This wheel idles at a front corner of a floating pool skimmer and rolls along the pool's wall. Take its centre as datum, with the axis upright.

It turns on a fixed 5 mm stainless pin between two arms whose faces are 11.7 mm apart at the pin and 10.9 mm apart at the wheel's inboard edge. A soft tyre, 72 mm outside and 8.6 mm wide, is moulded over it afterwards and has to stay on.

Hitting a wall puts 100 N across the axis. Owners also lift the wet machine by the wheel, which puts 110 N along the axis. There is no lubricant, only chlorinated water and sun. Two per machine make 40,000 a year.

Water is the only lubricant and the speed is low, so a plain polypropylene bore on the stainless pin is enough. The bore is 5.2 mm and flares at both ends. The collision load presses on it with 100 / (5 × 11) = 1.8 MPa.

The hub is 11 mm long and keeps the wheel centred between the arms. The rim is only 9 mm wide and stays clear of them where the gap narrows.

Eight spokes, 2.2 mm thick and 8 mm deep, stand on edge against the lifting load. Shared evenly, that is 14 N on each 23 mm spoke, or about 13 MPa. A hand on one side of the rim loads the nearest spokes more, so this needs a test.

The rim is 64 mm across. A rib round its middle, 0.8 mm high, locks the tyre sideways and hides the gate. Everything but the rib's crest, which is straight and only 1.6 mm wide, drafts from the middle plane.

The part in CadQuery (millimetres):

```python
"""Guide wheel."""

import cadquery as cq

RIM_D = 64
RIM_IN = 56.5
WHEEL_T = 9
WHEEL_HUB = 11
WHEEL_SPOKES = 8


def turned(profile):
    """A solid of revolution from points (radius, along the axis)."""
    return cq.Workplane("XZ").polyline(profile).close().revolve(360, (0, 0, 0), (0, 1, 0))


rim, hub = WHEEL_T / 2, WHEEL_HUB / 2

spokes = (
    cq.Workplane("XY")
    .polarArray(17, 0, 360, WHEEL_SPOKES)
    .rect(24.5, 2.2)
    .extrude(WHEEL_T / 2 - 0.5, taper=1)
)

# the half above the wheel's middle plane
wheel = (
    turned([(RIM_IN / 2, 0), (RIM_D / 2 + 0.8, 0), (RIM_D / 2 + 0.8, 0.8), (RIM_D / 2, 0.8), (RIM_D / 2 - 0.1, rim), (RIM_IN / 2 + 0.1, rim)])
    .union(spokes)
    .union(turned([(2.6, 0), (5.5, 0), (5.4, hub), (3.1, hub), (2.66, hub - 0.4)]))
)

result = wheel.mirror("XY", union=True)
```
